- Bracket on the left of a stump grinder's boom. Rubber curtains hang from it and stop flying chips.
- Datum: the bracket's upper outer rear corner; x forward, y inward to the boom, z up.
- The boom's flat side lies at y = 195 mm. A rib stands on it about 275 mm ahead.
- The side curtain hangs in the plane y = 0, on M8 screws at (x, z) = (55, -17) and (185, 25).
- The rear curtain hangs in the plane x = 0, on M8 screws at y 48 and 95, z -35.
- Load: about 3 kg of curtains, the blows of chips, and tugs when the curtains drag on the ground.
- Muddy, always outdoors.
- Build 300 a year.

Curtains hang in two upright planes at right angles, and the boom offers one flat side. A top plate with two flanges folded down joins all three. It is one laser-cut blank of 5 mm S235, welded to the boom along its inner edge.

The side screws climb 42 mm over 130 mm, so the top plate slopes up forward by 18 degrees. Both screws then lie equally far below the fold. The inner edge is 262 mm long on the slope, 249 mm level, and ends short of the rib. The rear bend takes 7 mm of it, so the weld to the boom is 255 mm long. The outer edge is shorter, 235 mm.

Both flanges are 52 mm deep. That leaves at least 12 mm of metal under the 9 mm screw holes, and the folds stiffen the plate against tugs. The side fold is 90 degrees. The rear one is 72, since the plate already slopes. The flanges stop 1 mm short of their ends, so they don't collide at the corner.

The model, in build123d:

```python
"""Left wing. The origin is the brief's datum, but x runs rearward here: what the brief puts at x forward lies at -x."""

import math
from collections import namedtuple
from build123d import *

BOOM_Y = -42.5
BOOM_HALF = 77.5
BOOM_LEFT = BOOM_Y - BOOM_HALF
WING_SLOPE = 18
WING_T = 5
LEFT_WING_Y = -315
WING_SIDE_SCREWS = (55, 185)
WING_REAR_SCREWS = (48, 95)
WING_SCREW_DROP = 35
UP = (0, 0, 1)
REAR = (1, 0, 0)


def polar(r, angle, centre=(0, 0)):
    return centre[0] + r * math.cos(math.radians(angle)), centre[1] + r * math.sin(math.radians(angle))


def at(point, way=UP):
    """A place with its z axis along way."""
    return Location(Plane(point, x_dir=(0, 1, 0) if abs(way[0]) > 0.999 else Vector(1, 0, 0) - Vector(way) * way[0], z_dir=way))


def outline(points, corner=0, bevel=False):
    """A face through points; a third number, or else corner, rounds or bevels that corner."""
    corners = []
    for before, here, after in zip([points[-1], *points], points, [*points[1:], points[0]]):
        p, size = Vector(*here[:2]), here[2] if len(here) > 2 else corner
        a, b = (Vector(*before[:2]) - p).normalized(), (Vector(*after[:2]) - p).normalized()
        half = math.radians(a.get_angle(b)) / 2
        reach = size if bevel else size / math.tan(half)
        corners.append((p + a * reach, p + (a + b).normalized() * (size / math.sin(half) - size) if size else p, p + b * reach, size))
    edges = []
    for (start, middle, end, size), following in zip(corners, [*corners[1:], corners[0]]):
        if size:
            edges.append(Edge.make_line(start, end) if bevel else Edge.make_three_point_arc(start, middle, end))
        if (end - following[0]).length > 1e-6:
            edges.append(Edge.make_line(end, following[0]))
    face = Face(Wire(edges))
    return face if face.normal_at().Z > 0 else -face


def drill(places, d, depth):
    """Holes into the work from each place, against its z axis."""
    with Locations(*places):
        Cylinder(d / 2, depth, align=(Align.CENTER, Align.CENTER, Align.MAX), mode=Mode.SUBTRACT)


def rectangle(x, y):
    return [(x[0], y[0]), (x[1], y[0]), (x[1], y[1]), (x[0], y[1])]


def inset(points, by):
    """An anticlockwise outline with each edge moved inward, by one distance or by one for each edge."""
    by = by if isinstance(by, list) else [by] * len(points)
    moved = []
    for k, here in enumerate(points):
        p = Vector(*here[:2])
        a, b = (p - Vector(*points[k - 1][:2])).normalized(), (Vector(*points[(k + 1) % len(points)][:2]) - p).normalized()
        q = p + (b * by[k - 1] - a * by[k]) / a.cross(b).Z
        moved.append((q.X, q.Y, *here[2:]))
    return moved


def bend_radius(t):
    return t if t < 6 else t + 2


Fold = namedtuple("Fold", "plane start end angle r setback")


def panel(on, points, t, folds=None, corner=0, r=None):
    """One flat of a folded piece, on a plane or at a fold of the flat before (its first edge then lies along that fold).
    points run anticlockwise to the sharp outside corners; folds gives the angle at each edge that is folded, and the folds are returned."""
    folds, r, joined = folds or {}, r or bend_radius(t), isinstance(on, Fold)
    plane = on.plane if joined else on
    back = [(r + t) * math.tan(math.radians(folds.get(k, 0)) / 2) for k in range(len(points))]
    if joined:
        back[0] = on.setback
    flat = [(*p[:2], 0) if back[k] or back[k - 1] else p for k, p in enumerate(inset(points, back))]
    extrude(plane * outline(flat, corner), t, dir=plane.z_dir)
    if joined:
        root = Pos(0, on.setback) * Rot(90, 0, 0) * outline(rectangle((max(on.start, flat[0][0]), min(on.end, flat[1][0])), (0, t)))
        revolve(plane * root, Axis(plane.from_local_coords((0, on.setback, t + on.r)), -plane.x_dir), on.angle)
    made = {}
    for k, angle in folds.items():
        a, b, first, last = (plane.from_local_coords((*p[:2], 0)) for p in (points[k], points[(k + 1) % len(points)], flat[(k + 1) % len(points)], flat[k]))
        along = (a - b).normalized()
        normal = plane.z_dir.rotate(Axis((0, 0, 0), along), angle)
        made[k] = Fold(Plane(b, x_dir=along, z_dir=normal), (first - b).dot(along), (last - b).dot(along), angle, r, back[k])
    return made


def flange(fold, depth, t, relief=0, corner=0):
    panel(fold, rectangle((fold.start + relief, fold.end - relief), (0, depth)), t, corner=corner)


WING_RISE = math.tan(math.radians(WING_SLOPE))


def side_plane(splay, out=0):
    """The upright plane along a bracket's side, out beyond it: x runs forward, y up and z inward."""
    forward = Vector(*polar(1, 180 - splay))
    inward = forward.cross(Vector(UP))
    return Plane(-inward * out, x_dir=forward, z_dir=inward)


def side_screws(splay, out=0):
    return [side_plane(splay, out).location * Pos(s, s * WING_RISE - WING_SCREW_DROP) * Rot(180, 0, 0) for s in WING_SIDE_SCREWS]


def rear_screws(out=0):
    return [at((out, y, -WING_SCREW_DROP), REAR) for y in WING_REAR_SCREWS]


def wing(width, inner, outer, splay):
    top = Plane((0, 0, 0), x_dir=(-1, 0, WING_RISE), z_dir=(-WING_RISE, 0, -1))
    side = math.degrees(math.acos(top.z_dir.dot(side_plane(splay).z_dir)))
    shift = outer * math.cos(math.radians(WING_SLOPE)) * math.tan(math.radians(splay))
    folds = panel(top, [(0, 0), (outer, shift), (inner, width), (0, width)], WING_T, {0: side, 3: 90 - WING_SLOPE})
    for fold in folds.values():
        flange(fold, 52, WING_T, relief=1, corner=6)
    drill(side_screws(splay) + rear_screws(), 9, WING_T)


with BuildPart() as p:
    wing(BOOM_LEFT - LEFT_WING_Y, 262, 235, 0)

result = p.part
```
